Design the 60-tooth wheel that turns a rotary table's spindle and also passes on the torque of its disc clamp. The single-start worm has module 1.5, 22.5 mm pitch diameter and a 3.8 degree lead angle, at 56.25 mm centre distance. Its two flanks have leads of 4.64 and 4.78 mm, so that shifting it along its axis sets the play. Heights are from the worm's axis. The spindle is 40 mm across up to 16 mm, where it steps to 80 mm; the step has six evenly spaced M6 threads and two opposite 6 mm pin holes, each midway between two threads, on a 67 mm circle. A bearing's inner ring, 80 mm bore, starts at 28 mm and must be clamped by the wheel. The clamp discs lie against the wheel's lower end at -28 mm, with four M6 screws and two opposite 6 mm pins, at six even steps on a 54 mm circle. The cradle's bore is 102 mm, and 84 mm below -20 mm. Driving takes 72 N m, clamping 216 N m. It runs in oil; 300 a year, and cost counts.

Three jobs meet in this piece: worm drive, bearing clamp and disc carrier. I turn it from one centrifugally cast piece of phosphor bronze, which suits the sliding worm, then drill and hob it.

The rim is 20 mm wide and about 93 mm across. Below it an 82 mm hub passes the 84 mm bore and ends level with the clamp face, 0.04 mm beyond it for the discs' free gap. Above it an 85.5 mm hub fits over the spindle's 80 mm step. Its floor stays 0.3 mm off the step, so the hub's edge surely bears on the bearing ring.

The six spindle screws have their heads sunk 7 mm into the lower end, because the discs must lie flat there. Clamping puts 216/0.027 = 8,000 N on the disc screws and pins together.

The teeth have a throat, though it takes a special hob. Without it the contact is only a point, and at 72 N m the flanks would wear too fast for regular use: 1,700 N on one tooth presses it with about 1,600 MPa, several times the bronze's yield point. The hob copies the worm's thread, with both leads and the 22.5 mm pitch diameter, and is fed in to 56.25 mm centre distance. It is 26 mm across, which clears the worm's tip by 0.25 mm.

The contact is then a line about 12 mm long. With a flank radius of 15.4 mm and 143,000 MPa for steel on bronze, one tooth alone sees 0.418 x √(1,700 x 143,000/(12 x 15.4)) = 480 MPa. Mostly two teeth share the load, which leaves 480/√2 = 340 MPa; handbooks allow centrifugally cast tin bronze about 425 MPa on a hardened worm, but sand-cast only about 265 MPa, which would be too little.

The throat must stand level with the worm, so its middle is hobbed 28 mm below the upper hub's edge, within 0.05 mm. The model shows the gaps' curved floors but keeps the flanks plain; their final curve comes from the hob.

The model, in CadQuery:

```python
"""Rotary wheel."""

from math import acos, atan, cos, degrees, pi, radians, sin, tan
import cadquery as cq

EDGE = 0.5
RELIEF = 0.3  # left open at one of two seats, so that the other bears
SPRING_PIN = 6
PIN_DEPTH = 6.5
CLEARANCE = {6: 6.6}
COUNTERBORE = {6: (10.5, 7)}

BELLY_Z = -28
SPINDLE_BEARING, SPINDLE_BEARING_Z = (80, 120, 16), 28  # crossed roller bearing RB8016
STEP_Z = 16
WHEEL_TEETH = 60
BACKLASH = 0.06
ROTARY_MODULE = 1.5
ROTARY_WORM_D = 22.5
ROTARY_LEAD = atan(ROTARY_MODULE / ROTARY_WORM_D)
CENTRE_DISTANCE = (ROTARY_MODULE * WHEEL_TEETH + ROTARY_WORM_D) / 2
HOB_R = ROTARY_WORM_D / 2 + ROTARY_MODULE + 0.25  # clears the worm's tip by 0.25
ROTARY_WHEEL_W = 20
ROTARY_WHEEL_R = 33.5  # circle of the screws and pins
ROTARY_WHEEL_GRIP = 37
DISC_T = 0.3
SHIM_T = 0.38
DISC_GAP = (SHIM_T - DISC_T) / 2
DISC_BORE = 42
DISC_R = 27
DISC_SCREWS = [(DISC_R * cos(radians(a)), DISC_R * sin(radians(a))) for a in (60, 120, 240, 300)]

WHEEL_END = BELLY_Z - DISC_GAP
WHEEL_TOP = STEP_Z - RELIEF

PITCH = ROTARY_MODULE * WHEEL_TEETH / 2 / cos(ROTARY_LEAD)
BASE, ROOT, TOP = PITCH * cos(radians(20)), PITCH - 1.25 * ROTARY_MODULE, PITCH + ROTARY_MODULE


def involute(r):
    a = acos(min(BASE / r, 1))
    return tan(a) - a


def half(r):
    """Half the angle of a tooth at a radius."""
    return (pi / 2 - BACKLASH / ROTARY_MODULE) / WHEEL_TEETH + involute(PITCH) - involute(r)


def spot(r, a):
    return (r * cos(a), r * sin(a))


def toothed_ring(start, width):
    """Hobbed helical teeth: 20 degree involute, a tooth on +x at z = 0."""
    step = 2 * pi / WHEEL_TEETH
    radii = [TOP - 1.95 * ROTARY_MODULE * k / 4 for k in range(4, -1, -1)]
    foot = half(radii[0]) + 0.15 * ROTARY_MODULE / ROOT
    twist = degrees(tan(ROTARY_LEAD) / PITCH)
    outline = (
        cq.Workplane("XY", origin=(0, 0, start))
        .transformed(rotate=(0, 0, twist * start))
        .moveTo(*spot(ROOT, -foot))
    )
    for k in range(WHEEL_TEETH):
        a = k * step
        rise, fall = (
            [spot(ROOT, a + s * foot)] + [spot(r, a + s * half(r)) for r in radii]
            for s in (-1, 1)
        )
        if k:
            outline = outline.lineTo(*rise[0])
        outline = (
            outline.spline(rise[1:], includeCurrent=True)
            .lineTo(*fall[-1])
            .spline(fall[-2::-1], includeCurrent=True)
        )
    core = cq.Workplane("XY", origin=(0, 0, start)).circle(ROOT - 0.15).extrude(width)
    return outline.close().twistExtrude(width, twist * width).cut(core)


# turned blank, with its edges chamfered
bore, hub, rim, seat = DISC_BORE / 2, 82 / 2, 85.5 / 2, SPINDLE_BEARING[0] / 2
blank = (
    cq.Workplane("XZ")
    .polyline([
        (bore + EDGE, WHEEL_END),
        (hub - EDGE, WHEEL_END),
        (hub, WHEEL_END + EDGE),
        (hub, -ROTARY_WHEEL_W / 2),
        (TOP - 0.05, -ROTARY_WHEEL_W / 2),  # just under the teeth's outline, so that the tips stay as turned
        (TOP - 0.05, ROTARY_WHEEL_W / 2),
        (rim, ROTARY_WHEEL_W / 2),
        (rim, SPINDLE_BEARING_Z - EDGE),
        (rim - EDGE, SPINDLE_BEARING_Z),
        (seat + EDGE, SPINDLE_BEARING_Z),
        (seat, SPINDLE_BEARING_Z - EDGE),
        (seat, WHEEL_TOP),
        (bore + EDGE, WHEEL_TOP),
        (bore, WHEEL_TOP - EDGE),
        (bore, WHEEL_END + EDGE),
    ])
    .close()
    .revolve(360, (0, 0, 0), (0, 1, 0))
)

# throat: the hob leaves the teeth, and gaps whose floors curve round the worm
# (it also curves the flanks, which are drawn as plain helical ones)
throat = (
    cq.Workplane("XZ")
    .moveTo(CENTRE_DISTANCE, 0)
    .circle(HOB_R)
    .revolve(360, (0, 0, 0), (0, 1, 0))
)
# both turned solids get their seam in the middle of a gap, clear of the flanks
blank, throat = (
    solid.rotate((0, 0, 0), (0, 0, 1), 180 / WHEEL_TEETH) for solid in (blank, throat)
)
wheel = blank.cut(throat.cut(toothed_ring(-ROTARY_WHEEL_W / 2, ROTARY_WHEEL_W)))

bottom = cq.Workplane("XY", origin=(0, 0, WHEEL_END))
top = cq.Workplane("XY", origin=(0, 0, WHEEL_TOP))

# screws of the wheel, counterbored from below
wheel = (
    wheel.copyWorkplane(bottom)
    .polarArray(ROTARY_WHEEL_R, 30, 360, 6)
    .circle(CLEARANCE[6] / 2)
    .cutThruAll()
    .copyWorkplane(bottom)
    .polarArray(ROTARY_WHEEL_R, 30, 360, 6)
    .circle(COUNTERBORE[6][0] / 2)
    .cutBlind(STEP_Z - ROTARY_WHEEL_GRIP - WHEEL_END)
)

# screws of the disc
wheel = wheel.copyWorkplane(bottom).pushPoints(DISC_SCREWS).circle(6 / 2).cutBlind(16.5)

# spring pins at both ends
wheel = (
    wheel.copyWorkplane(top)
    .polarArray(ROTARY_WHEEL_R, 0, 360, 2)
    .circle(SPRING_PIN / 2)
    .cutBlind(-PIN_DEPTH)
    .copyWorkplane(bottom)
    .polarArray(DISC_R, 0, 360, 2)
    .circle(SPRING_PIN / 2)
    .cutBlind(PIN_DEPTH)
)

result = wheel
```
